Before the robot enters a carrier, a sensor on the port's door sweeps past its slots. Your part is the arm that swings this sensor out, 80 a year.

An air actuator inside the door turns the arm by 55° at 180°/s, with up to 0.85 N m. Its D shaft points up: 6 mm across, flat 0.5 mm deep, 9 mm long, end tapped M3. Heights are from the actuator's face. The door's top wall reaches from 0 to 10 mm and has a 12.2 mm hole for the shaft's hub.

Parked, the arm lies along the door. Swung out, it must bring the middle of the sensor's front face to about 40 mm from the wafers' edge. The pivot is then 135 mm beside and 247 mm behind the wafers' centre; their radius is 150 mm.

The sensor weighs 25 g and is 34 × 22 × 10 mm. Two holes for M3 lie on its centre line, 7 and 27 mm behind its face. Its lead is held by a cable tie round the arm, 18 mm from the pivot. It works in class 2 air.

The pivot is √(135² + 247²) = 281 mm from the wafers' centre. Swung 55°, the arm points almost at that centre, so the sensor's face must stand about 281 − 150 − 40 = 91 mm from the pivot. The arm ends at 90 mm and the face stands 2 mm in front of it.

It is milled in one piece from aluminium 6061-T6 and anodised. The bar is 18 mm wide and 6 mm thick, and lies 1 mm over the door. Its thickness gives the sensor's M3 screws 6 mm of thread.

Under a plain bar the lead's cable tie would have no room: the strap is about 1 mm thick, fills the gap over the door and would rub there. So a groove 4 mm wide and 1.5 mm deep runs across the bar's underside, 18 mm from the pivot. The strap lies 0.5 mm inside it, and 4.5 mm of metal is left.

A 12 mm hub reaches down through the door's wall with 0.1 mm of play all round. It holds a blind D socket, whose flat carries the torque. An M3 screw into the shaft's end keeps the arm down; its head is sunk 3 mm, flush with the bar. The hub stays 1 mm off the actuator's face. The actuator's M4 screws pass 4.5 mm holes, so it can sit 0.25 mm off centre and the hub would rub. They are tightened only with the arm on and its hub centred in the wall's hole.

CAD program (CadQuery, mm):

```python
"""Mapper arm."""

import math
import cadquery as cq

HUB_PLAY = 0.04  # of a broached hub on a D shaft
FLAT = 0.5
VANE_SHAFT = 6
VANE_OUT = 9
MAPPER_ARM_GRIP = 5  # from the seat of the screw's head to the shaft's end
CHIP_ROOM = 2  # above the broached socket, which opens downward
MAPPER_L = 90
TIE_X = 18  # of the cable tie that holds the sensor's lead
TIE_GROOVE = (4, 1.5)  # width and depth; it keeps the tie's strap off the door

# A broached seat for a D shaft; the flat carries the torque.
r = (VANE_SHAFT + HUB_PLAY) / 2
flat = r - FLAT
half = math.sqrt(r * r - flat * flat)
vane_socket = (
    cq.Workplane("XY", origin=(0, 0, 1))
    .moveTo(flat, -half)
    .lineTo(flat, half)
    .threePointArc((-r, 0), (flat, -half))
    .close()
    .extrude(VANE_OUT - 1)
)
chip_room = (
    cq.Workplane("XY", origin=(0, 0, 1))
    .circle((VANE_SHAFT - 2 * FLAT) / 2)
    .extrude(VANE_OUT + CHIP_ROOM - 1)
)

plate = (
    cq.Workplane("XY", origin=(0, 0, 11))
    .center((MAPPER_L - 9) / 2, 0)
    .rect(MAPPER_L + 9, 18)
    .extrude(6)
    .edges("|Z")
    .fillet(6)
)
hub = cq.Workplane("XY", origin=(0, 0, 1)).circle(6).extrude(10)
tie_groove = cq.Workplane("XY", origin=(TIE_X, 0, 11)).rect(TIE_GROOVE[0], 20).extrude(TIE_GROOVE[1])

arm = (
    plate.union(hub)
    .cut(vane_socket)
    .cut(chip_room)
    .cut(tie_groove)
    .faces(">Z")
    .workplane(origin=(0, 0, 17))
    .cboreHole(3.4, 6.5, 3, depth=3 + MAPPER_ARM_GRIP)
    .faces(">Z")
    .workplane(origin=(0, 0, 17))
    .pushPoints([(MAPPER_L - 25, 0), (MAPPER_L - 5, 0)])
    .hole(3)
)

result = arm
```
